This link joins shoulder and elbow of a 20 kg welding robot, 300 a year. Datum: the shoulder axis and the robot's middle plane; the link lies to the right of it. The elbow axis is parallel, 760 mm above.

- Shoulder reducer: output face 143 mm right, 170 mm across, nine M12 on a 140 mm circle. Its 244 mm case ends at the turret's face, 88 mm right.
- Elbow reducer: 118 mm right, 132 mm across, nine M10 on a 108 mm circle. Its 190 mm case ends at the elbow housing, 72 mm right.
- The forearm swings past, 91 mm to the right, with hoses beside it.
- The elbow housing's cable box, 151 mm right over its lid screws and 168 over its harness gland, comes beside the link at the end of the elbow's travel, about 135 to 215 mm below the elbow axis.
- A 22 mm harness enters and leaves on the two axes; its plugs need 44 mm.
- A 6 mm zeroing pin enters 148 mm above the shoulder.
- A steel ring 6.35 mm thick lies under the output bolts' heads in each hub, 163 mm across at the shoulder and 127 at the elbow. An M20 grease plug closes each hub's centre.

Peak torque is 2,695 N m at the shoulder and 1,029 at the elbow. The shoulder drive has little to spare for weight. Welding dust is about.

Low weight and a harness inside call for a hollow aluminium link. At 300 a year I sand-cast it in A356 round cores, and have it heat-treated to T6 before machining.

It bows outwards: at mid-length the inner face is 205 mm from the middle plane, 114 mm clear of the forearm. There it is a box about 103 × 112 mm with 13 mm walls. The inner wall is 20 mm, so that its 10 mm pockets don't open the box; only two windows of 32 × 50 mm and four 8 mm holes pass through it. Left open, these six let welding dust in to the harness, so I close each with a silicone rubber plug, bedded in silicone sealant after painting. The windows' plugs are cut 34 × 54 mm from 15 mm closed-cell sheet, to press in tight. All six stay within the 20 mm wall, clear of harness and forearm, and weigh under 50 g together. The shoulder's peak gives 2,695 N m / 149 cm³ = 18 MPa in the plain box; the rim of the hatch opening sees more and needs a load test. Towards the elbow the bow can't be trimmed: the cable box passes the inner face with about 25 mm to spare.

Each hub shrouds its reducer to within 4 and 6 mm of the neighbour. The output bolts clamp 22 and 19 mm of aluminium under steel rings, which spread their force, and are reached through wide outer openings, which also pass the harness. Both reducer seats are milled in one set-up, which keeps the axes parallel.

CAD program (build123d, mm):

```python
"""Lower arm."""

import math
from bisect import bisect
from functools import cache
from itertools import accumulate
from typing import NamedTuple
from build123d import *

class Holes(NamedTuple):
    """Like holes in the face that looks along `way` at `level`. kind: drilled, reamed, dowel (reamed, blind), tapped, blind (tapped) or flat (bottomed)."""
    way: str
    level: float
    spots: list
    d: float
    depth: float
    kind: str = "drilled"


class Seat(NamedTuple):
    """A round machined recess with its floor at `level`. `opening` is what is open before the cut; a fit gets a lead-in."""
    way: str
    level: float
    centre: tuple
    d: float
    height: float
    opening: float = 0
    fit: bool = False


class Flat(NamedTuple):
    """A machined plane at `level`, inside `corners`. A pocket has walls; any other flat runs out into the air."""
    way: str
    level: float
    corners: list
    height: float
    pocket: bool = False


def ring(count, circle, centre=(0, 0), start=0):
    return at_angles([start + k * 360 / count for k in range(count)], circle, centre)


def at_angles(angles, circle, centre=(0, 0)):
    return [(centre[0] + circle / 2 * math.cos(math.radians(a)), centre[1] + circle / 2 * math.sin(math.radians(a))) for a in angles]


def grid(us, vs):
    return [(u, v) for u in us for v in vs]


def rect(u0, u1, v0, v1, r=0):
    return [(u0, v0, r), (u1, v0, r), (u1, v1, r), (u0, v1, r)]


STOCK, DRAFT, LEAD_IN = 3, 1.2, 0.5  # machining stock and draft of the castings; chamfer of seats and shaft ends
PITCH = {3: 0.5, 4: 0.7, 5: 0.8, 6: 1, 8: 1.25, 10: 1.5, 12: 1.75, 16: 2, 20: 2.5}
CLEAR = {3: 3.4, 4: 4.5, 5: 5.5, 6: 6.6, 8: 9, 10: 11, 12: 13.5, 16: 18}
WIDE_SLIP = 0.12
ZERO_PIN, ZERO_GAUGE = 6, 4  # each axis is zeroed by a pin through both links, or by a gauge with a peg in each
CENTRE = (0, 0)
LOWER_ARM_LENGTH = 760
ELBOW_AT = (0, LOWER_ARM_LENGTH)


class Servo(NamedTuple):
    """AC servo with brake and absolute encoder: mounting face at z = 0, shaft towards +z."""
    side: float
    length: float
    flange: float
    cap_d: float
    cap_length: float
    pilot: float
    circle: float
    screw: int
    shaft_d: float
    shaft_length: float
    key: float
    seal: tuple = ()


class Cycloid(NamedTuple):
    """Two-stage cycloidal reducer: output face at z = 0, motor face at z = motor."""
    length: float
    flange_d: float
    flange_from: float
    flange_to: float
    spigot: float
    case_circle: float
    case_screw: int
    carrier_d: float
    output_circle: float
    output_screw: int
    motor: float
    servo: Servo


MAIN_SERVO = Servo(130, 218, 14, 90, 44, 110, 145, 8, 22, 45, 6, (25, 40, 7))
ELBOW_SERVO = Servo(100, 198, 11, 84, 30, 95, 115, 6, 19, 40, 6, (22, 35, 7))
MAIN_REDUCER = Cycloid(92, 244, 30, 55, 208, 226, 10, 170, 140, 12, 115, MAIN_SERVO)
ELBOW_REDUCER = Cycloid(76, 190, 24, 46, 160, 175, 8, 132, 108, 10, 104, ELBOW_SERVO)
PILOT_LENGTH = 3
CRANK_ANGLES = (0, 120, 240)
OUTPUT_ANGLES = [crank + 60 + step for crank in CRANK_ANGLES for step in (-18, 0, 18)]


def output_spots(reducer, centre=CENTRE):
    return at_angles(OUTPUT_ANGLES, reducer.output_circle, centre)


CHEEK_INSIDE = -28
CHEEK_OUTSIDE = -88
SHOULDER_ZERO = (148, 40)  # the zero pin's radius, and the shoulder's angle at which it enters the lower arm
SHOULDER_OUTPUT = CHEEK_INSIDE - MAIN_REDUCER.motor
ARM_ROWS = [(20, 152, 215, 112, 4), (90, 154, 244, 104, 4), (150, 168, 276, 84, 4.5), (230, 198, 303, 63, 6), (300, 205, 310, 58, 7), (480, 205, 308, 56, 7),
            (560, 194, 291, 62, 6), (630, 168, 258, 70, 5), (700, 138, 216, 80, 4), (750, 130, 194, 84, 4)]
ARM_WALL, ARM_INNER_WALL, ARM_POCKET_DEPTH = 13, 20, 10  # the inner wall runs on behind its pockets, so that the arm stays a closed box in torsion
ARM_ROOM_ROWS = [ARM_ROWS[1], *((z, inner + ARM_INNER_WALL - ARM_WALL, *rest) for z, inner, *rest in ARM_ROWS[2:8]), ARM_ROWS[8]]


class Hub(NamedTuple):
    """An end of the lower arm. Levels are along y: the skirt that shrouds the reducer, its output, the screws' seat and the cap."""
    centre: tuple
    reducer: Cycloid
    radius: float
    skirt: float
    output: float
    screw_seat: float
    waist: float
    cap: float
    cap_radius: float
    opening: float


ELBOW_MOTOR_FACE = -14
ELBOW_OUTPUT = ELBOW_MOTOR_FACE - ELBOW_REDUCER.motor
ELBOW_SEAT = ELBOW_OUTPUT + ELBOW_REDUCER.flange_to
SHOULDER_HUB = Hub(CENTRE, MAIN_REDUCER, 132, CHEEK_OUTSIDE - 4, SHOULDER_OUTPUT, SHOULDER_OUTPUT - 22, -180, -254, 104, 86)
ELBOW_HUB = Hub(ELBOW_AT, ELBOW_REDUCER, 105, ELBOW_SEAT - 6, ELBOW_OUTPUT, ELBOW_OUTPUT - 19, -160, -232, 86, 68)
HUBS = (SHOULDER_HUB, ELBOW_HUB)
ARM_WINDOWS = [rect(-16, 16, 376, 426, 10), rect(-16, 16, 196, 246, 10)]  # closed with silicone plugs after painting
ARM_POCKETS = [rect(6, 44, 478, 532, 12), rect(4, 44, 544, 610, 12), rect(-44, -6, 484, 544, 14), rect(-44, -8, 556, 610, 12)]
ARM_NOTCHES = [Seat("+Y", floor, (side * x, z), 26, 20) for floor, x, z in ((-215, 47, 458), (-191, 55, 178)) for side in (-1, 1)]
ARM_LUGS = [(rect(-268, -222, 282, 322, 6), 68), (rect(-250, -214, 196, 232, 6), -78), (rect(-252, -216, 424, 460, 6), -66)]  # outline, and how far it stands along x
ARM_ZERO_PAD = [(-132, 120), (-132, 174), (-196, 186), (-196, 120)]
ARM_ZERO_FACE = -135
ARM_ZERO_SPOTS = [(-8, 158), (8, 158)]
ARM_HATCH, ARM_HATCH_FACE, ARM_HATCH_WINDOW, ARM_HATCH_SPOTS = rect(-40, 40, 290, 490, 10), -313, rect(-22, 22, 326, 468, 22), grid((-31, 31), (302, 390, 478))
ARM_BOSS_FACE, ARM_CLIP, ARM_EARTH = -229, (-13, 355), (-12, 448)  # bosses under the hatch, for the harness clip and the earth lug
ELBOW_ZERO = (ELBOW_SEAT - 16, ELBOW_SEAT + 10)  # the gauge's holes in the arm and in the housing, along y


def cap_spots(hub, centre=CENTRE):
    return ring(6, hub.cap_radius + hub.opening, centre, 30)


def hub_cuts(hub):
    unit = hub.reducer
    return [
        Seat("+Y", hub.skirt, hub.centre, 2 * hub.radius + 4, 2 * STOCK, unit.flange_d),
        Seat("+Y", hub.output + PILOT_LENGTH, hub.centre, unit.carrier_d + 22, STOCK + 1),
        Seat("+Y", hub.output, hub.centre, unit.carrier_d + WIDE_SLIP, PILOT_LENGTH, fit=True),
        Holes("+Y", hub.output, output_spots(unit, hub.centre), CLEAR[unit.output_screw], hub.output - hub.screw_seat + STOCK),
        Holes("+Y", hub.output, [hub.centre], 20, hub.output - hub.screw_seat + STOCK, "tapped"),
        Seat("-Y", hub.cap, hub.centre, 2 * hub.cap_radius + 8, 2 * STOCK, 2 * hub.opening),
        Seat("-Y", hub.screw_seat, hub.centre, 2 * hub.opening - 8, STOCK + 1),
        Holes("-Y", hub.cap, cap_spots(hub, hub.centre), 5, 10, "blind"),
    ]


ARM_FIXTURE_HOLES = Holes("+Y", -200, grid((-18, 18), (308,)) + grid((-31, 31), (434,)), 8, 116)  # for the mill's hold-down screws, through both walls where they lie square; the hatch covers their outer ends, and silicone plugs close the inner ones
ARM_JIG_CUTS = [Holes("-Y", ARM_BOSS_FACE, [ARM_CLIP, ARM_EARTH], 5, 10, "blind"), Holes("+Y", -ARM_ROWS[4][1], [(-28, 368), (-28, 388), (34, 402), (34, 422)], 6, 10, "blind"),
                Holes("+Y", 3 - ARM_ROWS[5][1], [(0, 496), (0, 516)], 5, 10, "blind"),
                Holes("-X", -ELBOW_HUB.radius, [(ELBOW_ZERO[0], LOWER_ARM_LENGTH)], ZERO_GAUGE, 8, "reamed")]
ARM_CUTS = [ARM_FIXTURE_HOLES, *ARM_JIG_CUTS, *ARM_NOTCHES, *hub_cuts(SHOULDER_HUB), *hub_cuts(ELBOW_HUB),
            Flat("-Y", ARM_HATCH_FACE, rect(-44, 44, 286, 494), STOCK + 1), Holes("-Y", ARM_HATCH_FACE, ARM_HATCH_SPOTS, 5, 10, "blind"),
            Flat("+Y", ARM_ZERO_FACE, rect(-28, 28, 139, 180), STOCK + 1), Holes("+Y", ARM_ZERO_FACE, ARM_ZERO_SPOTS, 5, 10, "blind"), Holes("+Y", ARM_ZERO_FACE, [(0, SHOULDER_ZERO[0])], ZERO_PIN, 8, "dowel")]
WAYS = {"+X": (1, 0, 0), "-X": (-1, 0, 0), "+Y": (0, 1, 0), "-Y": (0, -1, 0), "+Z": (0, 0, 1), "-Z": (0, 0, -1)}
TAN_DRAFT = math.tan(math.radians(DRAFT))


def point(way, level, spot):
    u, v = spot[:2]
    return Vector(*{"X": (level, u, v), "Y": (u, level, v), "Z": (u, v, level)}[way[1]])


def facing(way, level, centre=CENTRE):
    """The plane at `level` whose z looks along `way`."""
    return Plane(point(way, level, centre), (0, 1, 0) if way[1] == "X" else (1, 0, 0), WAYS[way])


def segments(corners):
    """A closed outline as (start, end, middle); middle is None on a straight, and lies on the arc of a rounded corner."""
    turns = []
    for k, (u, v, *radius) in enumerate(corners):
        here, r = Vector(u, v), radius[0] if radius else 0
        back, on = ((Vector(*corners[(k + step) % len(corners)][:2]) - here).normalized() for step in (-1, 1))
        half = math.radians(back.get_angle(on)) / 2
        if r > 0:
            run = r / math.tan(half)
            turns.append((here + back * run, here + on * run, here + (back + on).normalized() * (r / math.sin(half) - r)))
        else:
            turns.append((here, here, None))
    found = []
    for turn, following in zip(turns, turns[1:] + turns[:1]):
        if turn[2] is not None:
            found.append(turn)
        if (following[0] - turn[1]).length > 1e-6:
            found.append((turn[1], following[0], None))
    return found


def outline(corners, way="+Z", level=0):
    """The sketch of those corners on a face."""
    place = lambda p: point(way, level, (p.X, p.Y))
    return Face(Wire([Edge.make_line(place(a), place(b)) if m is None else Edge.make_three_point_arc(place(a), place(m), place(b)) for a, b, m in segments(corners)]))


def sense(corners):
    """1 if the corners run anticlockwise, else -1."""
    return math.copysign(1, sum(a[0] * b[1] - a[1] * b[0] for a, b in zip(corners, corners[1:] + corners[:1])))


def inset(corners, by):
    """The same outline, `by` further in."""
    turn, found = sense(corners), []
    for k, (u, v, *radius) in enumerate(corners):
        here = Vector(u, v)
        come, go = (here - Vector(*corners[k - 1][:2])).normalized(), (Vector(*corners[(k + 1) % len(corners)][:2]) - here).normalized()
        a, b = (Vector(-w.Y, w.X) * turn for w in (come, go))
        new = here + (a + b) * (by / (1 + a.dot(b)))
        r = radius[0] - by * math.copysign(1, come.cross(go).Z * turn) if radius and radius[0] else 0
        found.append((new.X, new.Y, max(r, 0)))
    return found


def prism(corners, axis, a, b):
    """The outline drawn out along the axis ("X", "Y" or "Z") from level a to level b."""
    return Solid.extrude(outline(corners, "+" + axis, a), Vector(WAYS["+" + axis]) * (b - a))


def rod(d, axis, a, b, centre=CENTRE):
    return Solid.make_cylinder(d / 2, abs(b - a), facing("+" + axis, min(a, b), centre))


def spun(profile, axis="Z", centre=CENTRE):
    """A profile of (radius, level) turned about the axis."""
    return Solid.revolve(facing("+" + axis, 0, centre) * outline(profile, "+Y"), 360, Axis(point("+" + axis, 0, centre), WAYS["+" + axis]))


def drafted(corners, axis, parting, *ends, edge=0, draft=DRAFT):
    """The outline drawn from the parting to each end, with draft; `edge` rounds the ends."""
    halves = []
    for end in ends:
        top = outline(inset(corners, abs(end - parting) * math.tan(math.radians(draft))), "+" + axis, end)
        half = Solid.make_loft([outline(corners, "+" + axis, parting).outer_wire(), top.outer_wire()], ruled=True)
        if edge:
            half = half.fillet(edge, half.faces().sort_by(Axis((0, 0, 0), Vector(WAYS["+" + axis]) * (end - parting)))[-1].edges())
        halves.append(half)
    return halves[0].fuse(*halves[1:]).solid() if halves[1:] else halves[0]


def roofed(solid, axis, a, b, pull, parting=0):
    """The solid between two faces across the axis, at a and b in the parting, that lean in along the pull."""
    (low, high), reach = sorted((a, b)), 1200
    lean = min(300 * TAN_DRAFT, (high - low) / 2 - 0.5)
    corners = [(low, parting), (low + lean, parting - lean / TAN_DRAFT), (high - lean, parting - lean / TAN_DRAFT), (high, parting), (high - lean, parting + lean / TAN_DRAFT), (low + lean, parting + lean / TAN_DRAFT)]
    along = next(name for name in "XYZ" if name not in (axis, pull))
    return solid & prism(corners if axis < pull else [corner[::-1] for corner in corners], along, -reach, reach)


def cutter(cut):
    """What a machined feature takes away."""
    axis, out = cut.way[1], sum(WAYS[cut.way])
    if isinstance(cut, Flat):
        return [prism(cut.corners, axis, cut.level, cut.level + out * cut.height)]
    if isinstance(cut, Seat):
        r, top = cut.d / 2, cut.level + out * cut.height
        mouth = [(r, top - out * LEAD_IN), (r + LEAD_IN, top)] if cut.fit else [(r, top)]
        return [spun([(0, cut.level), (r, cut.level), *mouth, (0, top)], axis, cut.centre)]
    r, end = cut.d / 2, cut.level - out * cut.depth
    if cut.kind in ("blind", "dowel"):
        core, floor = (r - PITCH[cut.d] / 2, end - out * 2.5 * PITCH[cut.d]) if cut.kind == "blind" else (r - 0.1, end - out)
        return [spun([(0, cut.level), (r, cut.level), (r, end), (core, end), (core, floor), (0, floor)], axis, spot) for spot in cut.spots]
    return [rod(cut.d, axis, cut.level, end, spot) for spot in cut.spots]


def machine(cuts):
    """Takes faces, seats and holes out of the part that is being built."""
    for cut in cuts:
        add(cutter(cut), mode=Mode.SUBTRACT)


def section(x, y0, y1, half, power):
    """A sculpted outline across X: y0 to y1 wide, 2 x half deep, drafted from z = 0. power: 2 an ellipse, 7 nearly square."""
    y, wide, edges = (y0 + y1) / 2, (y1 - y0) / 2, []
    for high in (half, -half):
        lean = 1.5 * TAN_DRAFT * half
        turns = [k * math.pi / 400 for k in range(401)]
        rise = [abs(math.sin(t)) ** (2 / power) if 0 < k < 400 else 0 for k, t in enumerate(turns)]
        fine = [Vector(x, y + (wide - lean * r) * math.copysign(abs(math.cos(t)) ** (2 / power), math.cos(t)), high * r) for t, r in zip(turns, rise)]
        run = [0, *accumulate((b - a).length for a, b in zip(fine, fine[1:]))]
        spots = [(bisect(run, s := run[-1] * k / 16) - 1, s) for k in range(1, 16)]
        points = [fine[0], *(fine[i] + (fine[i + 1] - fine[i]) * ((s - run[i]) / (run[i + 1] - run[i])) for i, s in spots), fine[-1]]
        ways = [Vector(0, -lean, way * high).normalized() * (run[-1] / 16) for way in (1, -1)]
        edges.append(Edge.make_spline(points, ways, parameters=list(range(17)), scale=False))
    return Wire(edges)


def sculpted(rows, wall=0, at=Plane.XY, count=16):
    """A smooth solid along X through rows of (x, y0, y1, half, power), or the room inside its wall. The rows are evened first, so that it doesn't bulge."""
    rates = [[(v - u) / (b[0] - a[0]) for u, v in zip(a, b)] for a, b in zip(rows, rows[1:])]
    slopes = [rates[0], *([2 * p * q / (p + q) if p * q > 0 else 0 for p, q in zip(a, b)] for a, b in zip(rates, rates[1:])), rates[-1]]
    wires = []
    for i in range(count):
        x = rows[0][0] + (rows[-1][0] - rows[0][0]) * i / (count - 1)
        k = min(bisect([row[0] for row in rows], x), len(rows) - 1) - 1
        h = rows[k + 1][0] - rows[k][0]
        t = (x - rows[k][0]) / h
        _, y0, y1, half, power = [(1 + 2 * t) * (1 - t) ** 2 * a + t * (1 - t) ** 2 * h * p + t * t * (3 - 2 * t) * b + t * t * (t - 1) * h * q for a, b, p, q in zip(rows[k], rows[k + 1], slopes[k], slopes[k + 1])]
        wires.append(at * section(x, y0 + wall, y1 - wall, half - wall, power))
    return Solid.make_loft(wires)


ALONG_ARM = Plane((0, 0, 0), (0, 0, 1), (1, 0, 0))


def hub_outside(hub):
    near, far = hub.skirt + 2 * STOCK - 0.5, hub.cap - 2 * STOCK + 0.5
    barrel = spun([(0, near + 1), (hub.radius, near + 1), (hub.radius, hub.waist, 90), (hub.cap_radius, hub.cap + 10, 14), (hub.cap_radius, far - 1), (0, far - 1)], "Y", hub.centre)
    return roofed(barrel, "Y", near, far, "X")


def hub_rooms(hub):
    """The shroud round the reducer, and the room for its screws under the cap."""
    shroud, pad, pad_level = hub.reducer.flange_d / 2 + 3, hub.reducer.carrier_d / 2 + 7, hub.output + PILOT_LENGTH + STOCK
    floor, belly = hub.screw_seat - STOCK, hub.radius - 18
    return [spun([(0, hub.skirt + 8), (shroud, hub.skirt + 8), (shroud, hub.output - 3, 5), (pad + 3, hub.output - 3, 3), (pad, pad_level), (0, pad_level)], "Y", hub.centre),
            spun([(0, floor), (belly, floor, 8), (belly, hub.waist - 4, 30), (hub.opening, hub.cap + 20, 10), (hub.opening, hub.cap - 8), (0, hub.cap - 8)], "Y", hub.centre)]


@cache
def lower_arm_outside():
    with BuildPart() as arm:
        add(sculpted(ARM_ROWS, at=ALONG_ARM))
        add(hub_outside(SHOULDER_HUB))
        fillet(arm.edges(Select.NEW), 14)
        add(hub_outside(ELBOW_HUB))
        for corners, height in ARM_LUGS:
            add(drafted(corners, "X", 0, height, edge=3))
        add(drafted(ARM_ZERO_PAD, "X", 0, 24, -24, edge=3))
        add(roofed(prism(ARM_HATCH, "Y", ARM_HATCH_FACE - 5, ARM_HATCH_FACE + 20), "Y", ARM_HATCH_FACE - STOCK, ARM_HATCH_FACE + 30, "X"))
    return arm.part


@cache
def lower_arm_room():
    with BuildPart() as room:
        add(sculpted(ARM_ROOM_ROWS, ARM_WALL, ALONG_ARM, 12))
        add([hub_rooms(hub)[1] for hub in HUBS])
        add(prism(rect(-56, 56, 50, 98, 8), "Y", -230, -178))
        add([prism(window, "Y", -232, -160) for window in ARM_WINDOWS])
        add(prism(ARM_HATCH_WINDOW, "Y", ARM_HATCH_FACE - 8, -280))
        add([rod(18, "Y", ARM_BOSS_FACE, ARM_BOSS_FACE + ARM_WALL, place) for place in (ARM_CLIP, ARM_EARTH)], mode=Mode.SUBTRACT)
    return room.part


@cache
def lower_arm_pockets():
    """Their floors follow the inner face."""
    with BuildPart() as pockets:
        add([prism(pocket, "Y", -232, -160) for pocket in ARM_POCKETS])
        add(sculpted(ARM_ROWS, at=Plane(Pos(0, -ARM_POCKET_DEPTH, 0) * ALONG_ARM.location)), mode=Mode.SUBTRACT)
    return pockets.part


with BuildPart() as arm:
    add(lower_arm_outside())
    add(lower_arm_room(), mode=Mode.SUBTRACT)
    add(lower_arm_pockets(), mode=Mode.SUBTRACT)
    add([hub_rooms(hub)[0] for hub in HUBS], mode=Mode.SUBTRACT)
    machine(ARM_CUTS)

result = arm.part
```
